The landing gear has a level side brace on each side, a 14 mm aluminium tube with a 1 mm wall. At its middle a level cross brace, 16 mm with a 1 mm wall, meets it at right angles and ties the two sides together. Design the joint between these tubes.

The cross brace ends 10 mm from the side brace's axis. When the aircraft lands hard the legs try to spread, and the cross brace is pulled out of the joint with up to 190 N. The joint must not creep loose over a season of landings. Both tubes are plain and anodised, and may be drilled. The joint is pushed on from the tubes' ends and must come off again for repair. Mud, water and chemicals reach it. Two per aircraft, 240 a year.

A pull of 190 N at every hard landing would in time draw a tube out of a plastic clamp, because nylon relaxes. So the clamp only takes up play, and an M3 bolt through fitting and cross brace, 21 mm from the side brace's axis, carries the pull. It bears on two 3 mm walls, about 18 mm² in all, with 11 MPa.

The fitting is printed in PA12, which stands water and needs no mould for 240 a year. Its bores have 0.1 mm of play, so that it pushes on by hand. The cross brace enters 20 mm deep and stops on a 3 mm floor.

One 1.2 mm slit runs through both bores. Two more M3 screws, in a 10 mm thick web beside the branch, close both at once. The web also stiffens the corner between the tubes. The walls are 3 mm throughout.

The model, in CadQuery:

```python
"""Cross tee."""

import cadquery as cq

CLEAR = {3: 3.4, 4: 4.5, 5: 5.5}
BRACE_D = 14
CROSS_D = 16
TEE_WALL, TEE_PLAY, TEE_FLOOR, TEE_SLIT, TEE_WEB, TEE_EAR = 3, 0.1, 3, 1.2, 10, 4.5
CROSS_TEE = (BRACE_D, CROSS_D, 40, 30)
CROSS_BOLT_Z = 21  # a bolt through each end of the cross brace keeps the legs from spreading


def tee_screws(run, branch):
    return [(s * (branch / 2 + TEE_WALL + TEE_EAR), run / 2 + TEE_WALL + TEE_EAR) for s in (-1, 1)]


def tee(run, branch, length, height):
    """A slit tee: the run lies along y, the branch along +z, and two screws draw both shut."""
    screws = tee_screws(run, branch)
    y, z = screws[1]
    floor = run / 2 + TEE_FLOOR

    web = (
        cq.Sketch()
        .polygon([
            (-y - 3.5, 0),
            (y + 3.5, 0),
            (y + 3.5, z + 3.5),
            (branch / 2, height - 2),
            (-branch / 2, height - 2),
            (-y - 3.5, z + 3.5),
            (-y - 3.5, 0),
        ])
        .vertices(">>Y[1]")
        .fillet(3)
    )
    return (
        cq.Workplane("XZ", origin=(0, length / 2, 0))
        .circle(run / 2 + TEE_WALL)
        .extrude(length)
        .edges("%CIRCLE")
        .chamfer(1)
        .union(cq.Workplane("XY").circle(branch / 2 + TEE_WALL).extrude(height))
        .union(cq.Workplane("YZ").placeSketch(web).extrude(TEE_WEB / 2, both=True))
        .cut(cq.Workplane("XZ").circle((run + TEE_PLAY) / 2).extrude(length, both=True))
        .cut(cq.Workplane("XY", origin=(0, 0, floor)).circle((branch + TEE_PLAY) / 2).extrude(height - floor))
        .cut(cq.Workplane(obj=cq.Solid.makeCone(branch / 2, branch / 2 + 0.8, 0.8, cq.Vector(0, 0, height - 0.8))))
        .cut(cq.Workplane("XY").box(TEE_SLIT, 2 * length, 2 * height, centered=(True, True, False)))
        .cut(cq.Workplane("YZ").pushPoints(screws).circle(CLEAR[3] / 2).extrude(TEE_WEB, both=True))
    )


cross_bolt = cq.Workplane("YZ").center(0, CROSS_BOLT_Z).circle(CLEAR[3] / 2).extrude(CROSS_D, both=True)

result = tee(*CROSS_TEE).cut(cross_bolt)
```
